In the wrist of a rover's radar arm, a small gearmotor drives a flat strain wave reducer, and the two must share one axis. The reducer, 62 mm across and 21.5 mm long, lies in a 62.03 mm bore that is 24 mm deep, held by six M3 screws on a 55 mm circle that pass right through it. Its input bore is 6 mm across and 13 mm deep from the rear face. The motor is 32 mm across with a 15.97 mm pilot, 2 mm long, four M3 threads on 26 mm, and a shaft that stands out 21 mm. It gives 0.35 Nm. Design the piece that joins them; two a year.

The reducer leaves 2.5 mm of its bore empty. A disc of 62 mm can drop into that rest and be centred by the same wall, with 0.03 mm of play, so motor and reducer line up without adjustment.

Thickness follows from the shaft. It stands out 21 mm and the input bore is 13 mm deep, so anything under 8 mm would let it bottom. At 9 mm the shaft enters by 12 mm and keeps 1 mm free.

The motor's pilot sits in a 16 mm bore. Its four screws go in from the reducer's side, so their heads lie in 6.2 mm counterbores, 3.5 mm deep, below the face. Six 3.4 mm holes on 55 mm let the reducer's own screws clamp the plate as well.

It is turned from 6061, which keeps bore and rim true to each other, then drilled and anodised.

The part in CadQuery (millimetres):

```python
"""Wrist motor plate."""

import cadquery as cq

CLEAR = {2.5: 2.9, 3: 3.4, 4: 4.5, 5: 5.5, 6: 6.6, 8: 9, 10: 11}
SIZE_17 = dict(d=62, length=21.5, pcd=55, screw=3, out_d=46, out=7, out_pcd=32, out_screw=4, hollow=15, wave_d=20, bore=6)
MOTOR_PLATE = 9
WRIST_MOTOR = dict(d=32, length=78, pilot=16, pcd=26, screw=3, shaft=6)

result = (
    cq.Workplane("XY")
    .circle(SIZE_17["d"] / 2)
    .circle(WRIST_MOTOR["pilot"] / 2)
    .extrude(MOTOR_PLATE)
    .edges("%CIRCLE")
    .chamfer(0.5)
    .faces(">Z")
    .workplane(origin=(0, 0, MOTOR_PLATE))
    .polarArray(SIZE_17["pcd"] / 2, 0, 360, 6)
    .hole(CLEAR[SIZE_17["screw"]])
    .faces("<Z")
    .workplane(origin=(0, 0, 0))
    .polarArray(WRIST_MOTOR["pcd"] / 2, 45, 360, 4)
    .cboreHole(CLEAR[WRIST_MOTOR["screw"]], 6.2, 3.5)
)
```
